Design the end fitting for a tubular brace that ties two parallel tubes of a trombone together. The brace rod is 10 mm outside and 90 mm long. Your fitting stands square on a ferrule of 18.4 mm diameter; measure from that ferrule's axis. The rod's end comes 13.85 mm from the axis, and the rod needs about 0.2 mm of end play there for assembly. The ferrule offers a plain length of 15 mm for the foot.

One of these braces is the handle of the tuning slide. A player may pull a stuck slide with 100 N at the middle of the rod, which bends each end with about 1.2 N m. Hands and sweat reach it. Two per instrument, 2,000 a year.

The rod slips into a 10.1 mm bore and is soft-soldered. The bore ends on a shoulder 13.65 mm from the ferrule's axis, 0.2 mm short of the rod's end, so the shoulder locates the rod without forcing the tubes apart. An 8 mm hole runs on below it.

The socket reaches 20 mm beyond the ferrule's surface and so grips about 15 mm of rod. At 11.4 mm outside, its wall is 0.65 mm there; 1,240 N mm on a section modulus of 56 mm³ gives 22 MPa.

The foot widens to 13 mm for more brazed area and still fits the 15 mm available. It is coped to the ferrule with 0.1 mm of room on the diameter. Nickel silver suits the sweat and takes silver brazing. The round shape is turned and the cope milled afterwards.

The part in CadQuery (millimetres):

```python
"""Small socket."""

import cadquery as cq

GAP = 0.1  # solder room on a diameter
EDGE = 0.3
RISE = 120
SMALL, LARGE = (16, 17.2, 18.4), (20, 21.3, 23)  # diameters of leg, sleeve and ferrule
ROD_D = 10
BELL_ROD_L = 90
SOCKET_HOLE_D, ROD_PLAY = 8, 0.4  # the rods end on shoulders in their sockets
SOCKET_D = 11.4
SOCKET_FOOT_D = 13
SOCKET_SEAT = 0.6
SOCKET_FLARE_L = 3
BELL_SOCKET_L = 20


def cope(tube_d):
    return cq.Workplane("YZ").circle((tube_d + GAP) / 2).extrude(tube_d, both=True)


REAR_GAP = RISE - (LARGE[2] + SMALL[2]) / 2
tube_d = SMALL[2]
length = BELL_SOCKET_L
foot = (REAR_GAP - BELL_ROD_L) / 2

top, seat = tube_d / 2 + length, tube_d / 2 + SOCKET_SEAT
shoulder = tube_d / 2 + foot - ROD_PLAY / 2

result = (
    cq.Workplane("XZ")
    .polyline(
        [
            (SOCKET_HOLE_D / 2, 0),
            (SOCKET_FOOT_D / 2, 0),
            (SOCKET_FOOT_D / 2, seat),
            (SOCKET_D / 2, seat + SOCKET_FLARE_L),
            (SOCKET_D / 2, top - EDGE),
            (SOCKET_D / 2 - EDGE, top),
            ((ROD_D + GAP) / 2, top),
            ((ROD_D + GAP) / 2, shoulder),
            (SOCKET_HOLE_D / 2, shoulder),
        ]
    )
    .close()
    .revolve(360, (0, 0), (0, 1))
    .cut(cope(tube_d))
)
```
